One fixed camera has to see the whole floor round a robot, from close by out past the horizon. Design the mirror that it looks up into.

The mirror hangs under a flat plate, 3 mm thick with a 9 mm hole on the camera's axis. An M8 x 16 bolt with a 1.6 mm washer comes through from above. The lens's pupil is on the axis, 86 mm below the plate's underside. The lens has 4 mm focal length and the sensor is 4.8 mm high, so the picture covers 31 degrees to each side of the axis.

Software will turn the picture into a map of the floor, so all rays should seem to come from a single point. The rim should look a few degrees over the horizon, to allow for tilt. It works indoors. Six a year.

A cone or a ball would also show the surroundings, but their rays don't meet in one point. A hyperboloid's do, if the lens's pupil lies in its outer focus.

Half-axes of 20 and 25 mm put that focus 20 + √(20² + 25²) = 52 mm below the tip. With the body 34 mm high, that makes the 86 mm given. At 70 mm diameter the rim looks 4 degrees over the horizon. Seen from the pupil it lies 28 degrees off the axis, so the whole mirror fits the picture, with some margin for centring.

It is turned from solid 6061 and polished, so the metal itself reflects and there is no glass to break. The back and its M8 thread are cut first, then the profile in soft jaws, as arcs through points of the curve. The thread is 15 mm deep; the bolt uses 11 mm, and the drill ends well short of the tip.

The profile has 35 arcs, through points 0.5 mm apart in radius; that keeps the rays within 0.02 degrees. Four arcs, through points 3.5 to 5.25 mm apart, are too coarse for a mirror. Their slope is up to 0.57 degrees off the hyperbola's, which turns a ray by twice that, 1.1 degrees, and the rays jump where two arcs meet. With the mirror 0.76 m over the floor, a spot 5.2 m away would be mapped at 4.6 m.

The model, in build123d:

```python
"""Mirror. The lens's pupil lies in the hyperboloid's outer focus."""

import math
from build123d import *

PITCH = {3: 0.5, 4: 0.7, 5: 0.8, 8: 1.25, 12: 1.75}
CORE = {3: 2.5, 4: 3.3, 5: 4.2, 8: 6.8, 12: 10.2}
DRILL_POINT = 118
MIRROR_D, MIRROR_H, MIRROR_A, MIRROR_B, MIRROR_TAP = 70, 34, 20, 25, 15  # a hyperboloid, whose rim looks 4 degrees over the horizon


def half_section(*points):
    """A sketch of radius and height, to be revolved about Z."""
    with BuildSketch(Plane.XZ) as section:
        Polygon(*points, align=None)
    return section.sketch


def hole_tool(*steps, point=False, mouth=0):
    """A stepped hole down from z = 0: steps of diameter and depth, a countersink of diameter mouth, and the drill's point."""
    first, last = steps[0][0] / 2, steps[-1]
    outline = [(0, 0), (mouth / 2, 0), (first, first - mouth / 2)] if mouth else [(0, 0), (first, 0)]
    for k, (d, depth) in enumerate(steps):
        outline += [(d / 2, -steps[k - 1][1])] * bool(k) + [(d / 2, -depth)]
    tip = last[0] / 2 / math.tan(math.radians(DRILL_POINT / 2)) * point
    with BuildPart() as tool:
        revolve(half_section(*outline, (0, -last[1] - tip)), Axis.Z)
    return tool.part


def cut_at(places, tool):
    with Locations(*places):
        add(tool, mode=Mode.SUBTRACT)


def tap(places, d, depth):
    """Blind threads; the drill goes three pitches deeper."""
    cut_at(places, hole_tool((d, depth), (CORE[d], depth + 3 * PITCH[d]), point=True))


def mirror_point(r):
    return r, MIRROR_A * (math.hypot(1, r / MIRROR_B) - 1) - MIRROR_H


def mirror_arcs():
    """The hyperbola as arcs, each through three of its points. These are 0.5 apart in radius, to keep the slope true."""
    points = [mirror_point(k / 2) for k in range(MIRROR_D + 1)]
    return [points[k:k + 3] for k in range(0, len(points) - 1, 2)]


rim = MIRROR_D / 2
with BuildPart() as mirror_:
    with BuildSketch(Plane.XZ):
        with BuildLine():
            for arc in mirror_arcs():
                ThreePointArc(*arc)
            Polyline(mirror_point(rim), (rim, 0), (0, 0), mirror_point(0))
        make_face()
    revolve(axis=Axis.Z)
    tap([Pos(0, 0, 0)], 8, MIRROR_TAP)

result = mirror_.part
```
